Behind each rubber buffer of a rail robot stands a post on the deck, an 8 mm plate. It must hand the buffer's push down to the deck. Heights are from the deck's top; distances run inward from the end cover's inner face.

- Worst push: 3.8 kN, straight inward, 45 mm up, when the robot hits the end stop.
- End cover and buffer are held by two M4 screws, 70 and 146 mm up, from outside.
- A top cover lies 198.5 mm up, with one M4 screw 40.9 mm in.
- The deck has holes for two M6 screws from below, 18.9 and 75.9 mm in.
- Leads cross the post's plane 40 to 100 mm up, about 30 mm in, and must pass through.
- Covers come off often; nuts cannot be reached.
- 240 a year, in a damp barn.

One flat plate, set in line with the push, does this job. It is laser-cut from 12 mm aluminium 6061-T6, with its edges drilled and tapped in a jig, then anodised. Twelve thick leaves 3 mm of metal on each side of an M6 thread.

- The foot is 90 mm long and the top 52; the inner edge slants like a strut. The long foot keeps the post from tipping: 3.8 kN × 45 mm = 171 N m, over 71 mm from the toe to the outer screw, is about 2.4 kN.
- A window 90 mm high lets the leads through.
- The bar in front of it is 16 mm deep. As a beam held at both ends it bends with 46 N m at its lower end; over 12 × 16² / 6 that is about 90 MPa, a third of the alloy's yield.
- The lower cover screw's hole is 13 mm deep in this bar, so it stays closed at the back.

The part in CadQuery (millimetres):

```python
"""Buffer post."""

import cadquery as cq

HALF_LENGTH, BUFFER_T = 465, 12
END_Y = HALF_LENGTH - BUFFER_T
END_WALL = 2.1
BUFFER_Z = 313
BUFFER_SCREWS = 76
TOP_T = 1.5
TOP_Z = 405
DECK_TOP = 205
POST_TOP, POST_W, POST_R = TOP_Z - TOP_T, 18, 3
BUFFER_POST_T, BUFFER_POST_Y, BUFFER_WINDOW_Z, BUFFER_BOLT_Y, TOP_SCREW_Y = 12, (361, 399), (230, 320), (375, 432), 410  # its slanted edge, at the foot and at the top
PITCH = {3: 0.5, 4: 0.7, 5: 0.8, 6: 1, 8: 1.25, 12: 1.75}
BOTH = (1, -1)


def tap(places, m, depth):
    """Blind tapped holes, drilled three pitches deeper."""
    thread = places.circle(m / 2).extrude(depth)
    core = places.circle(round(m - PITCH[m], 1) / 2).extrude(depth + 3 * PITCH[m])
    return thread.union(core)


def across_x(points, radius):
    """Extrudes a (y, z) outline with rounded corners over the post's thickness."""
    return (
        cq.Workplane("YZ")
        .polyline(points)
        .close()
        .extrude(BUFFER_POST_T / 2, both=True)
        .edges("|X")
        .fillet(radius)
    )


def make_buffer_post():
    """A rear one. It takes a buffer's push down into the deck, and carries the end cover and the top cover; cables pass its window.
    It is drawn at its height and distance in the robot: the deck's top is z = 205, the end cover's inner face is y = 450.9, and inward is toward -y."""
    face, (foot, top) = END_Y - END_WALL, BUFFER_POST_Y
    inner = [(foot + POST_W + (top - foot) * (z - DECK_TOP) / (POST_TOP - DECK_TOP), z) for z in BUFFER_WINDOW_Z]
    post = across_x([(foot, DECK_TOP), (face, DECK_TOP), (face, POST_TOP), (top, POST_TOP)], POST_R)
    window = across_x(inner + [(face - POST_W + 2, z) for z in BUFFER_WINDOW_Z[::-1]], 6)

    # each workplane's normal points into the post
    deck_bolts = cq.Workplane("XY", origin=(0, 0, DECK_TOP)).pushPoints([(0, y) for y in BUFFER_BOLT_Y])
    buffer_screws = cq.Workplane("XZ", origin=(0, face, BUFFER_Z)).pushPoints([(0, s * BUFFER_SCREWS / 2) for s in BOTH])
    top_screw = cq.Workplane("YX", origin=(0, TOP_SCREW_Y, POST_TOP)).pushPoints([(0, 0)])

    return (
        post.cut(window)
        .cut(tap(deck_bolts, 6, 14))
        .cut(tap(buffer_screws, 4, 11))
        .cut(tap(top_screw, 4, 8))
    )


result = make_buffer_post()
```
